Under the lift carriage of a rotary evaporator hang its motor and electrics. One part holds them all. Datum: column axis and the carriage's underside.

- Carriage: four M4 holes, 21 mm to each side, 10 and 30 mm behind.
- Gear motor: hangs 2 mm behind the axis; 16 mm pilot, four M3 holes on a 26 mm circle, 0.5 N m. Its 22 mm coupling turns 1 mm above the datum.
- Power supply: 52 x 30 x 90 mm, 220 g, front face 45 mm in front, M3 holes 82 and 140 mm down.
- Mains inlet: snaps into 47.4 x 27.4 mm, facing rearward, 58 mm behind, centred 34 mm down.
- Earth: the inlet's earth wire ends on an M4 stud pressed into the front of this part, 4 mm to the left and 48 mm down, pointing rearward.
- Lift cable: held to the part's left edge by two cable ties, 18 and 50 mm down.
- Limit switch: two M2 screws 9.5 mm apart, 161.5 mm down, facing forward. The block that trips it starts 49.5 mm in front.
- Room: a 138 mm bore; from 58 mm down, with the lift lowered, a 128 mm bore. Two 20 mm guide rods stand in it, 42 mm to each side and 20 mm behind.
- The lift's weight can press on a hand, so keep it low.
- 1,000 a year.

Motor, supply and inlet need three faces: one level, one facing forward, one facing rearward. A single strip of sheet with both ends folded down gives all three.

It is 3 mm aluminium 5052, laser-cut and bent at an inside radius of 3 mm, which this soft grade takes without cracking. The same part in steel would add about 2.6 N to the lift.

The strip is 58 mm wide, which leaves 5.3 mm beside the inlet's cutout and 3 mm to each guide rod. The front leg runs 171 mm down to carry supply and switch. Its face is 48 mm in front of the axis, so it passes the trip block with 1.5 mm to spare, and its corners lie at 56 mm radius, well inside the 64 mm of the narrow bore. The rear leg's corners lie at 65 mm and would not enter, so that leg stops 54 mm down, 4 mm above the bore's rim.

The motor's M3 screws are countersunk. Raised heads would hold the carriage off the sheet and catch the turning coupling.

The model, in OpenSCAD:

```openscad
// Chassis. x and y run from the column's axis, y rearward. z runs up from the bench
// with the lift lowered: the carriage's underside is at z = 240.

$fn = 96;
eps = 0.01;

STOP_Z = 64;
DOG_T = 12;
INLET_Z = 206;
INLET_CUTOUT = [47.4, 27.4];
RAIL_Y = 20;
CARRIAGE_Z = 240;
LEAD_Y = 2;
CHASSIS_T = 3;
CHASSIS_W = 58;
CHASSIS_FRONT = -48;
CHASSIS_REAR = 58;
CHASSIS_FEET = [69, 186];  // front, rear
CHASSIS_SCREWS = [for (x = [-21, 21], y = [-10, 10]) [x, RAIL_Y + y]];
MOTOR_PILOT = 16;
MOTOR_SCREWS = [for (p = [[13, 0], [0, 13], [-13, 0], [0, -13]]) [p[0], LEAD_Y + p[1]]];
MOTOR_SCREW_R = 1.7;
MOTOR_SINK_R = 3.36;
SUPPLY_SCREWS = [100, 158];
EARTH_STUD = [-4, 192];  // x and z on the chassis' front leg
TIE_SLOTS = [[-22, 190], [-22, 222]];
SWITCH_PITCH = 9.5;
SWITCH_REACH = 8.5;
LOWER_SWITCH_Z = STOP_Z + DOG_T / 2 + SWITCH_REACH;

t = CHASSIS_T;
front_foot = CHASSIS_FEET[0];
rear_foot = CHASSIS_FEET[1];

// A (y, z) block with its two top corners rounded.
module arch(front, rear, bottom, top, r) {
    hull() {
        translate([front, bottom]) square([rear - front, 1]);
        for (y = [front + r, rear - r])
            translate([y, top - r]) circle(r);
    }
}

// The bent sheet, seen from the side.
module chassis_section() {
    difference() {
        arch(CHASSIS_FRONT, CHASSIS_REAR, front_foot, CARRIAGE_Z, 2 * t);
        arch(CHASSIS_FRONT + t, CHASSIS_REAR - t, front_foot - eps, CARRIAGE_Z - t, t);
        // the rear leg is shorter
        translate([CHASSIS_FRONT + t, front_foot - eps])
            square([CHASSIS_REAR - CHASSIS_FRONT - t + eps, rear_foot - front_foot + eps]);
    }
}

module chassis_top_holes() {
    translate([0, LEAD_Y]) circle(d = MOTOR_PILOT + 0.3);
    for (p = CHASSIS_SCREWS)
        translate(p) circle(d = 4.5);
}

module chassis_front_holes() {
    for (z = SUPPLY_SCREWS)
        translate([0, z]) circle(d = 3.4);
    translate(EARTH_STUD) circle(d = 4);
    for (p = TIE_SLOTS)
        translate(p) hull()
            for (z = [-2, 2])
                translate([0, z]) circle(d = 4);
    for (x = [-SWITCH_PITCH / 2, SWITCH_PITCH / 2])
        translate([x, LOWER_SWITCH_Z]) circle(1);
}

// A 90 degree countersunk hole, down from z = 0.
module motor_screw_hole() {
    sink = MOTOR_SINK_R - MOTOR_SCREW_R;
    translate([0, 0, -t - eps]) cylinder(h = t + 2 * eps, r = MOTOR_SCREW_R);
    translate([0, 0, -sink])
        cylinder(h = sink + eps, r1 = MOTOR_SCREW_R, r2 = MOTOR_SINK_R + eps);
}

module chassis() {
    difference() {
        rotate([90, 0, 90])
            linear_extrude(CHASSIS_W, center = true) chassis_section();
        translate([0, 0, CARRIAGE_Z - t - eps])
            linear_extrude(t + 2 * eps) chassis_top_holes();
        translate([0, CHASSIS_FRONT + t + eps, 0]) rotate([90, 0, 0])
            linear_extrude(t + 2 * eps) chassis_front_holes();
        for (p = MOTOR_SCREWS)
            translate([p[0], p[1], CARRIAGE_Z]) motor_screw_hole();
        translate([0, CHASSIS_REAR, INLET_Z])
            cube([INLET_CUTOUT[0], 3 * t, INLET_CUTOUT[1]], center = true);
    }
}

chassis();
```
